On the lower half of a robot's column, the lift belt turns round this wheel and goes back up. The belt is HTD 5M, 25 mm wide, with its teeth toward the wheel; the driving pulley above has 24 teeth, and both runs must stay parallel because a carriage is clamped to one. The wheel turns at up to 300 rpm on a fixed 15 mm axle, on two sealed 6902 bearings (15 × 28 × 7 mm, inner ring 19.2 mm outside) whose outer faces are 29 mm apart. The two belt runs load it with 1.3 kN at rest and 1.7 kN at worst. The belt must be held sideways at both edges. We need 120 a year.

Parallel runs call for the driver's diameter, and the belt's teeth face the wheel, so it gets the same 24 teeth. That shape is sold as aluminium toothed bar: I saw off a length and only turn its ends.

Each end has a spigot 31.06 mm across and 1.5 mm long for a pressed-on flange. That leaves 26 mm between flanges, 0.5 mm each side of the belt.

The bearings go into seats 7 mm deep, one from each end, bored 0.012 mm under their 28 mm outside. The outer rings turn with the wheel under a load from one direction, so they need this tight fit. But the flanges sit right over these seats: pressed on afterwards, with their 0.06 mm of interference, they would close the seats' mouths by about 0.03 mm and pinch the bearings. So I first bore the seats to 27.5 mm only, press on both flanges, and then finish-bore the seats to 27.988 mm. The wheel goes to assembly with its flanges on. The model shows the wheel alone, with its seats at their finished size.

The bore between the seats is 25 mm. Its shoulders touch the outer rings only and stay clear of the inner ones. The wall is 2.3 mm under the tooth grooves and 1.5 mm at the spigots, and each bearing takes half of the 1.7 kN.

The model, in CadQuery:

```python
"""Lift idler."""

import math
import cadquery as cq

LEAD_IN = 0.4
BEARING = {"698": (8, 19, 6, 11.5), "6902": (15, 28, 7, 19.2), "6002": (15, 32, 9, 20.4)}
BEARING_FIT = 0.012
BELT_PITCH = 5
PITCH_LINE = 0.57
GROOVE_DEPTH = 2.2
GROOVE_W = 3.3
LIFT_TEETH = 24
FLANGE_T, FLANGE_PRESS = 1.5, 0.06
LIFT_SPIGOT = 31
LIFT_IDLER_L = 29


def tip_radius(teeth):
    return teeth * BELT_PITCH / math.tau - PITCH_LINE


def polar(diameter, count=4, start=45):
    """Points on a circle."""
    angles = [math.radians(start + 360 * k / count) for k in range(count)]
    return [(diameter / 2 * math.cos(a), diameter / 2 * math.sin(a)) for a in angles]


def pulley_teeth(z, teeth, length):
    """The toothed body of an HTD 5M pulley."""
    tip, corners = tip_radius(teeth), []
    mouth, root = GROOVE_W / 2 + 0.1, GROOVE_W / 2 - 0.03
    mouth_u, root_u = math.sqrt(tip**2 - mouth**2), tip - GROOVE_DEPTH
    for c, s in polar(2, teeth, 180 / teeth):
        for u, v in [(mouth_u, -mouth), (root_u, -root), (root_u, root), (mouth_u, mouth)]:
            corners.append((u * c - v * s, u * s + v * c))

    middle = tip - GROOVE_DEPTH / 2
    return (
        cq.Workplane("XY", origin=(0, 0, z))
        .polyline(corners)
        .close()
        .extrude(length)
        .edges("|Z")
        .filter(lambda e: math.hypot(e.Center().x, e.Center().y) > middle)
        .fillet(0.45)
        .edges("|Z")
        .filter(lambda e: math.hypot(e.Center().x, e.Center().y) < middle)
        .fillet(1.55)
    )


def bearing_seats(bearing, length):
    """A seat at each end, with a shoulder between that touches the outer rings only."""
    _, outside, width, _ = BEARING[bearing]
    bore = outside - BEARING_FIT
    half = [(bore / 2 + LEAD_IN, 0), (bore / 2, LEAD_IN), (bore / 2, width), ((outside - 3) / 2, width)]
    return (
        cq.Workplane("XZ")
        .polyline([(0, 0), *half, *[(r, length - z) for r, z in half[::-1]], (0, length)])
        .close()
        .revolve(360, (0, 0, 0), (0, 1, 0))
    )


teeth = LIFT_TEETH
spigot = LIFT_SPIGOT
length = LIFT_IDLER_L
bearing = "6902"

result = (
    cq.Workplane("XY")
    .circle((spigot + FLANGE_PRESS) / 2)
    .extrude(length)
    .union(pulley_teeth(FLANGE_T, teeth, length - 2 * FLANGE_T))
    .cut(bearing_seats(bearing, length))  # finished size, bored only once both flanges are pressed on
)
```
